The operator's panel of a mobile robot sits on the rear half of its controller's case. We want that half shell, 60 a year, neat enough for guests to look at.

It covers an upright steel plate, 300 wide and 340 high, 4 thick, on the rear edge of a flat deck. The deck ends at the plate: behind it, under this half, the top of the robot's base lies 41 mm lower. Measure from the plate's middle plane, its centreline and the deck. Posts with M4 threads end 82 mm out, at x ±120 (70 and 310 high) and x ±40 (310 high). A matching half covers the front; leave 1 mm between the two.

Seen from behind, the panel carries a stop button in the centre, reset at x −80 and brake release at x +80, all 310 high, and a main switch at x −55, 50 high. Each needs a 22.5 hole in a wall of about 3 mm. People will slap the stop button hard. It stands 29 mm proud, and nothing may pass 150 mm from the plate.

A large, shallow shell in a small series is a job for vacuum forming. The tool is simple, and ABS takes the shape and the colour.

The half is 330 wide and 373 high, and its face lies 85 from the plate's middle plane, so its 3 mm skin rests on the posts at 82. With the stop button, and the 1 mm disc under it, it reaches 115 mm, inside the limit. Its sides and top lean 1.5°, to let it off the tool. The top corners have 36 mm radii and the panel's edge 30 mm, which also keeps the sheet from thinning there. The flat that is left still reaches past the posts at x ±120.

The bottom is open, 1 mm above the deck's level and so 42 mm above the base, and the rim stops 0.5 mm short of the middle plane, half of the gap. Fingers can reach in from below to the main switch, which carries the battery's leads: its terminals must be covered before the robot meets guests, and the model still lacks that cover.

Formed ABS alone would flex under a slap. The two posts at x ±40 stand right beside the stop button and take the blow into the steel plate. The button also needs yellow behind it, which a plain sheet of one colour doesn't give. So a yellow disc, 60 mm across and 1 mm thick, of the kind sold for 22 mm stop buttons, is clamped under its collar. It shows 10 mm all round the button's 40 mm head, lies wholly on the flat, and clears the screw heads at x ±40 by 6 mm. After forming, the router cuts the rim and the holes: four of 22.5 and six of 5 for the M4 screws.

The model, in CadQuery:

```python
"""Case rear."""

from math import radians, tan
import cadquery as cq

SKIN_T = 3
DRAFT = 1.5
CASE = (330, 374, 85)
CASE_R = (36, 30)
CASE_POSTS = (240, (70, 310))
STOP_Z = 310
STOP_POSTS = 80
PANEL_HOLE = 22.5  # the stop button goes in over a yellow disc, 60 across and 1 thick
PANEL_BUTTONS = {"Reset button": -80, "Brake release button": 80}
SWITCH_X = 55


def case_body(wall=0, rim=0.5, bottom=-60):
    """The solid under one half of the controller's case: x across, y up, z away from the seam."""
    inset = wall + (rim - 0.5) * tan(radians(DRAFT))
    half, top = CASE[0] / 2 - inset, CASE[1] - inset
    r = CASE_R[0] - wall
    outline = cq.Sketch().rect(2 * half, top - bottom).vertices().fillet(r)
    return (
        cq.Workplane("XY", origin=(0, (top + bottom) / 2, rim))
        .placeSketch(outline)
        .extrude(CASE[2] - wall - rim, taper=DRAFT)
        .faces(">Z")
        .edges()
        .fillet(CASE_R[1] - wall)
    )


def case_posts():
    return [(x, y) for x in (-CASE_POSTS[0] / 2, CASE_POSTS[0] / 2) for y in CASE_POSTS[1]]


def stop_posts():
    """Either side of the stop button: they take a slap into the plate."""
    return [(x, STOP_Z) for x in (-STOP_POSTS / 2, STOP_POSTS / 2)]


def case_half():
    keep = cq.Workplane("XY", origin=(-200, 1, 0)).box(400, 399, 100, centered=False)
    return (
        case_body()
        .cut(case_body(SKIN_T, -2))
        .intersect(keep)
        .copyWorkplane(cq.Workplane("XY", origin=(0, 0, CASE[2])))
        .pushPoints(case_posts())
        .hole(5, SKIN_T)
    )


def panel_places():
    """The operator's panel, on the rear half."""
    return {
        "Emergency stop": (0, STOP_Z),
        **{name: (x, STOP_Z) for name, x in PANEL_BUTTONS.items()},
        "Main switch": (-SWITCH_X, CASE_LEAD_Z),
    }


CASE_LEAD_Z = 50

front = cq.Workplane("XY", origin=(0, 0, CASE[2]))

result = (
    case_half()
    .copyWorkplane(front)
    .pushPoints(list(panel_places().values()))
    .hole(PANEL_HOLE, SKIN_T)
    .copyWorkplane(front)
    .pushPoints(stop_posts())
    .hole(5, SKIN_T)
)
```
